The operator steers a glass-handling gripper by an upright handle with a grip on each side. A panel between the grips carries the controls. Origin: the handle's centre line, with heights from the swivel's brake disc.

- It fastens to a vertical spine, 20 mm thick, whose front face runs from -365 to 98 mm.
- Four screw heads, 13 mm across, stand 8 mm proud of that face on the centre line at -94, -146, -269 and -321 mm.
- The grips are 22 mm thick, at 122 mm to each side, with their axes 50 mm behind the panel's back face. Leave 45 mm of finger room round them.
- It carries a beacon (45 mm across), two gauges (50), an emergency stop (40) and a release button (32), all on 22 mm stems, and four button boxes of 46 × 56 mm, each held from behind by two M4 screws, one 40 mm above the other.
- 40 a year.

Finger room sets the width. At 180 mm the panel's edge is 48 mm from each grip; at 200 mm only 44 would remain. The height is 483 mm.

A flat sheet is enough, so it is laser-cut from 3 mm aluminium 5052 and powder-coated. A 100 N slap on the emergency stop bends it by 4.2 N m beside the spine, or 28 N/mm² over a 100 mm strip.

Beacon, gauges, stop and release stand in one column in 22.5 mm holes. The gauges are 60 mm apart, which leaves 10 mm between their rims. The stop is 95 mm below the nearer gauge, so a hand finds it alone. The button boxes fill the other side, each over a 12 mm hole, so that their common lead can enter any of them.

Four 18 mm holes let the panel lie flat over the spine's screw heads, and four M5 screws hold it.

CAD program (CadQuery, mm):

```python
"""Control panel. x runs from the handle's centre line to the operator's left, and z up from the swivel's brake disc.
y runs toward the operator from the swivel's axis, which lies 216 behind the grips' axes."""

import cadquery as cq

BOX_BACK = 170
FACE_T = 6
SPINE_W = 70
SENSORS_Z, SENSOR_T = (-120, -295), 20
PANEL_X, PANEL_T, PANEL_TOP, PANEL_FOOT = 90, 3, 118, -365  # 48 of finger room round each grip
SPINE_Y = BOX_BACK + FACE_T + SENSOR_T
PANEL_Y = SPINE_Y + SPINE_W
BUTTON_X, BUTTONS_Z = 67, (88, -116, -222, -316)
UNIT_X, UNITS_Z = -52, {"beacon": 85, "gauge 1": 25, "gauge 2": -35, "stop": -130, "release": -215}  # on the operator's right
CLEARANCE = {3: 3.4, 4: 4.5, 5: 5.5, 6: 6.6, 8: 9, 10: 11, 12: 13.5}

SPINE_SCREWS = [(0, z + dz) for z in SENSORS_Z for dz in (-26, 26)]
PANEL_SCREWS = [(0, z) for z in (70, -60, -207, -350)]
BUTTON_SCREWS = [(BUTTON_X, z + dz) for z in BUTTONS_Z for dz in (-20, 20)]

result = (
    cq.Workplane("XZ", origin=(0, PANEL_Y, 0))
    .center(0, (PANEL_TOP + PANEL_FOOT) / 2)
    .rect(2 * PANEL_X, PANEL_TOP - PANEL_FOOT)
    .extrude(-PANEL_T)
    .edges("|Y")
    .fillet(8)
    .center(0, -(PANEL_TOP + PANEL_FOOT) / 2)
    .pushPoints([(UNIT_X, z) for z in UNITS_Z.values()])
    .hole(22.5)  # 22 mm control units, IEC 60947-5-1
    .pushPoints([(BUTTON_X, z) for z in BUTTONS_Z])
    .hole(12)
    .pushPoints(SPINE_SCREWS)
    .hole(18)
    .pushPoints(PANEL_SCREWS)
    .hole(CLEARANCE[5])
    .pushPoints(BUTTON_SCREWS)
    .hole(CLEARANCE[4])
)
```
